Electronics on an outdoor spraying vehicle live in an upright housing, and this is its wraparound wall; back, floor and cap are separate welded plates. With x from the back plate and z from the ground, the wall runs from z = 460 to the cap's seam at 835, no more than 720 mm wide and 190 mm deep. A 520 × 356 mm door centred at z = 648 closes the front on a gasket with ten M6 screws, and a 440 × 296 mm equipment plate must pass through behind it. Both sides, 350 mm from the centre, need M6 threads at x = 60, z = 501, 561 and 621, and a 44 mm vent at x = 70, z = 726 with M4 holes on a 40 mm square. Ultrasonic sensors look out diagonally at z = 565, each with two 22 mm eyes 35 mm apart, one above the other, between two M4 screws 75 mm apart, and a 22 mm stop button sits above one of them. A 5 kg mast stands on top. Sixty a year.

The diagonal sensors settle the plan: the front corners become 45 degree faces, 103 mm wide, with room for a sensor and the stop button above it. The wall is then seven flat faces joined by six 45 degree folds, cut from one sheet of 1.5 mm DC01. Those folds stiffen it enough for thin sheet, and this steel folds and welds cleanly before the whole housing is coated.

It is 700 mm wide and 180 mm deep. The front face is 554 mm wide, so the 520 mm door lies flat on it. The doorway is 468 × 308 mm, which passes the equipment plate with 14 mm to spare at each end and 6 mm above and below, and leaves a 24 to 26 mm land all round for the gasket.

Sheet of 1.5 mm is too thin for M6 threads, so the door and side panel screws go into clinch nuts in 8.7 mm holes. All openings are cut flat, in the same pass as the outline.

The model, in FreeCAD:

```python
"""Tower shell. Here the back plate is at x = -505 and the front at x = -685; z is from the ground."""

import math
import FreeCAD as App
import Part
from FreeCAD import Vector

BODY_Y = 350
TOWER_SCREWS = ((-565, 621), (-565, 561), (-565, 501))
CLEAR_M4 = 4.5
CLINCH_HOLE = 8.7
TOWER_PLAN = ((-505, 319), (-536, BODY_Y), (-612, BODY_Y), (-685, 277))
TOWER_FRONT = TOWER_PLAN[-1][0]
TOWER_T = 1.5
TOWER_LOW = 460
TOWER_CREASE = 835
DOOR_Z = 648
DOORWAY = (468, 308)
DOOR_SCREWS = [(side * y, z) for side in (-1, 1) for y, z in ((82, -166), (246, -155), (246, 0), (246, 155), (82, 166))]
VENT_AT, VENT_SCREWS, STOP_Z, SONAR_Z, SONAR_EYES, SONAR_SCREWS = (-575, 726), 40, 790, 565, 35, 75
X = Vector(1, 0, 0)
Y = Vector(0, 1, 0)


def corners_of(length, width):
    return [(i * length / 2, j * width / 2) for i in (-1, 1) for j in (-1, 1)]


def holes(d, low, high, points, direction):
    """Cylinders to cut, from low to high along the direction, measured from each point."""
    n = Vector(direction).normalize()
    return [Part.makeCylinder(d / 2, high - low, Vector(*p) + n * low, n) for p in points]


def folded(t, plan, low, high):
    """Upright bent sheet from the plan of its outer side; the metal lies to the left of the plan's path.
    The inner bend radius is t."""
    r = t
    corners = [Vector(x, y, low) for x, y in plan]
    along = [(b - a).normalize() for a, b in zip(corners, corners[1:])]
    into = [Vector(-u.y, u.x, 0) for u in along]
    sides = []
    for depth in (0, t):
        edges = []
        radius = r + t - depth
        start = corners[0] + into[0] * depth
        for p, u, v, n, m in zip(corners[1:-1], along, along[1:], into, into[1:]):
            back = (r + t) * math.tan(u.getAngle(v) / 2)
            centre = p - u * back + n * (r + t)
            first, middle, last = [centre - d * radius for d in (n, (n + m).normalize(), m)]
            edges += [Part.makeLine(start, first), Part.Arc(first, middle, last).toShape()]
            start = last
        edges.append(Part.makeLine(start, corners[-1] + into[-1] * depth))
        sides.append(edges)
    outer, inner = sides
    first_end = Part.makeLine(corners[0] + into[0] * t, corners[0])
    last_end = Part.makeLine(corners[-1], corners[-1] + into[-1] * t)
    profile = Part.Face(Part.Wire([*outer, last_end, *inner[::-1], first_end]))
    return profile.extrude(Vector(0, 0, high - low))


TOWER_CORNER = [(a + b) / 2 for a, b in zip(*TOWER_PLAN[2:])]
TOWER_RING = [*TOWER_PLAN, *[(x, -y) for x, y in TOWER_PLAN[::-1]]]

shell = folded(TOWER_T, TOWER_RING, TOWER_LOW, TOWER_CREASE)

doorway = Part.makeBox(TOWER_T + 2, DOORWAY[0], DOORWAY[1],
                       Vector(TOWER_FRONT - 1, -DOORWAY[0] / 2, DOOR_Z - DOORWAY[1] / 2))
doorway = doorway.makeFillet(15, [e for e in doorway.Edges if e.BoundBox.XLength > TOWER_T])

cuts = [doorway]
cuts += holes(CLINCH_HOLE, -TOWER_T - 1, 1, [(TOWER_FRONT, y, DOOR_Z + z) for y, z in DOOR_SCREWS], -X)
cuts += holes(CLINCH_HOLE, -BODY_Y - 1, BODY_Y + 1, [(x, 0, z) for x, z in TOWER_SCREWS], Y)
for side in (-1, 1):
    vent_x, vent_z = VENT_AT
    cuts += holes(44, -TOWER_T - 1, 1, [(vent_x, side * BODY_Y, vent_z)], Y * side)
    cuts += holes(CLEAR_M4, -TOWER_T - 1, 1,
                  [(vent_x + x, side * BODY_Y, vent_z + z) for x, z in corners_of(VENT_SCREWS, VENT_SCREWS)], Y * side)
for side in (-1, 1):
    x, y = TOWER_CORNER[0], side * TOWER_CORNER[1]
    outward = Vector(-1, side, 0)
    cuts += holes(23, -TOWER_T - 1, 1, [(x, y, SONAR_Z + way * SONAR_EYES / 2) for way in (-1, 1)], outward)
    cuts += holes(CLEAR_M4, -TOWER_T - 1, 1, [(x, y, SONAR_Z + way * SONAR_SCREWS / 2) for way in (-1, 1)], outward)
cuts += holes(22.3, -TOWER_T - 1, 1, [(TOWER_CORNER[0], -TOWER_CORNER[1], STOP_Z)], Vector(-1, -1, 0))  # IEC 60947-5-1 panel hole

result = shell.cut(cuts)
Part.show(result)
```
